When a driverless truck docks, two small contacts tell it that the charger is there. This part is one of them. It sits in the front of a plastic block and meets a sprung pin.

From the block's centre, sideways and up:
- The pin lands at (66, 2). It may stray by 8 mm sideways and 5 mm in height.
- Sunk holes for screw heads lie in the block's face at (73, -20) and (73, 24), each 10 mm wide.
- The part is held from behind by one M6 screw. A pocket in the block's back ends 62 mm from the centre, and the screw's head and washer must lie inside it. The screw reaches 8.4 mm into the part.
- The part's rear face is 8 mm below the block's front. Its front must stand 2 mm proud.
- It carries a 24 V signal only, but it is wiped at every docking.
- The other side uses the same part turned round. 400 a year.

A weak signal needs a clean, conductive face, so I use solid copper; plating would wear through. The depth and the proud face together fix the thickness at 10 mm, which also holds the 8.4 mm of screw and keeps its end 1.6 mm behind the face.

The face is 48 x 20 mm, centred on the pin's place. That covers 24 mm sideways and 10 in height, more than the pin strays. A height of 20 leaves 7 mm to the screw heads' holes above and below.

The M6 thread can't sit in the middle, as 66 mm is outside the pocket. It is moved 14 mm inward, to 52, where the pin doesn't reach its hole and a 12 mm washer ends at 58. The piece is symmetrical about its long axis, so turning it by 180° serves the other side. It is laser-cut from plate with corners of R6, tapped, and tumbled to take the sharp edges off.

CAD program (FreeCAD, mm):

```python
"""Pilot contact. The origin is the middle of its rear face, 66 mm sideways and 2 mm up from the block's centre; x points away from that centre, z to the front."""

import FreeCAD as App
import Part
from FreeCAD import Vector

SIDES = (-1, 1)
PILOT = (48, 20)
CONTACT_T = 10
CONTACT_R = 6
PILOTS_AT = [(s * 66, 2) for s in SIDES]
PILOT_SCREW_Y = 52

size = PILOT
screws = [PILOT_SCREW_Y - PILOTS_AT[1][0]]

bar = Part.makeBox(*size, CONTACT_T, Vector(-size[0] / 2, -size[1] / 2, 0))
corners = [e for e in bar.Edges if e.BoundBox.ZLength > CONTACT_T / 2]
bar = bar.makeFillet(CONTACT_R, corners)
for x in screws:
    bar = bar.cut(Part.makeCylinder(6 / 2, CONTACT_T, Vector(x, 0, 0)))

result = bar
Part.show(result)
```
